A spin coater's keypad is a bonded stack: circuit board, a 0.15 mm sheet that locates the snap domes, this part, and a printed film on top. This part carries the film at the right height and lets the keys move.

All positions are from the keypad's middle.
- Stack outline: 152 x 70 mm, corner radius 2.5 mm.
- Domes: they stand on the board, 10 mm across and 0.8 mm high over their pips. Each pip should just touch its key.
- Film: 0.254 mm polyester, with its keys raised by 0.3 mm.
- Six round keys, 13 mm across, at x = 22.7, 39 and 55.3, y = 19.5 and 0. Two keys of 17 x 13 mm at x = 26.5 and 51.5, y = -19.5.
- A dome snaps at 2.5 N; the film should add less than 2 N over the whole press.
- A display pane, 71 x 45 mm, passes through at (-27, -0.5).
- 10 to 40 °C, dry behind the film. 300 are needed a year.

The thickness follows from the domes. A pip stands 0.8 mm above the board; the locating sheet takes 0.15 mm with its adhesive and the raised key 0.3 mm, which leaves 0.35 mm. This part's own adhesive must fit in that too: I use 0.25 mm PET sheet, the same plastic as the film bonded to it, with 0.05 mm of transfer adhesive on each face. The adhesive goes on before cutting, so that the openings stay free of it.

The keys hinge on the film round them, so that film must be free. I leave at least 2.5 mm beyond the keys. Round keys are only 3.3 mm apart, so separate openings with that margin would run into each other. Each row therefore gets one opening, 50.6 x 18 mm with 2.5 mm corners. Strips 1.5 mm wide remain between the rows and carry the film there. I estimate that the film adds 1 N at the snap and under 2 N at the stop, to be tested.

That leaves out the air. Shut all round, each row's opening would hold some 440 mm³. A round key pressed 0.5 mm displaces 66 mm³ of it, which would add up to 2.4 N if the rest of the film didn't give; a wide key displaces 108 mm³, which would add up to 7 N. Either could take the press over its 2 N. Each row's opening therefore has a channel 1.5 mm wide, from the middle of its left side to the pane's opening 4.7 mm away, which is open to the dry space behind. A wide key pressed in 0.05 s sends 2160 mm³/s through it. That takes 12 x 0.000018 Pa s x 4.7 mm x 2160 mm³/s / (1.5 mm x (0.35 mm)³) = 34 Pa, or 0.01 N on the key.

The pane's opening is 72 x 46 mm, 0.5 mm clear all round.

Laser cutting makes these outlines without a die, which suits 300 a year. The channels leave the strips between the rows held at their right ends only, so the laser leaves the release liner on the film's side whole. Once the waste is lifted out, that liner keeps the strips in place until the part is stuck to the locating sheet.

The part in FreeCAD (millimetres):

```python
"""Keypad spacer. Carries the overlay, and is open under each whole row of keys, so that they hinge on free film."""

import FreeCAD as App
import Part
from FreeCAD import Vector

KEYPAD = (152, 70)
KEYPAD_R = 2.5
WINDOW_AT = (-27, -0.5)
WINDOW_R = 2
KEY_D, KEY_X, KEY_PITCH, KEY_ROW = 13, 39, 16.3, 19.5
KEY_HINGE = 2.5
KEY_FIELD = (2 * KEY_PITCH + KEY_D + 2 * KEY_HINGE, KEY_D + 2 * KEY_HINGE, KEY_HINGE)
SPACER_T = 0.35  # with the adhesive on both faces
VENT_W = 1.5  # channels that let the air out from under the keys
PANE = (71, 45)
PANE_PLAY = 1


def rounded_plate(width, height, radius, thickness, at=(0, 0)):
    """A plate on z = 0, centred on at, with rounded corners."""
    corner = Vector(at[0] - width / 2, at[1] - height / 2, 0)
    plate = Part.makeBox(width, height, thickness, corner)
    upright = [e for e in plate.Edges if abs(e.CenterOfMass.z - thickness / 2) < 1e-6]
    return plate.makeFillet(radius, upright)


def keypad_layer(thickness):
    """The outline that key board, locator and spacer share, open for the pane."""
    layer = rounded_plate(*KEYPAD, KEYPAD_R, thickness)
    window = rounded_plate(PANE[0] + PANE_PLAY, PANE[1] + PANE_PLAY, WINDOW_R, thickness, WINDOW_AT)
    return layer.cut(window)


spacer = keypad_layer(SPACER_T)
for row in (-1, 0, 1):
    spacer = spacer.cut(rounded_plate(*KEY_FIELD, SPACER_T, (KEY_X, row * KEY_ROW)))
    vent_corner = Vector(WINDOW_AT[0], row * KEY_ROW - VENT_W / 2, 0)  # from the pane's opening to the row's
    spacer = spacer.cut(Part.makeBox(KEY_X - WINDOW_AT[0], VENT_W, SPACER_T, vent_corner))

result = spacer
Part.show(result)
```
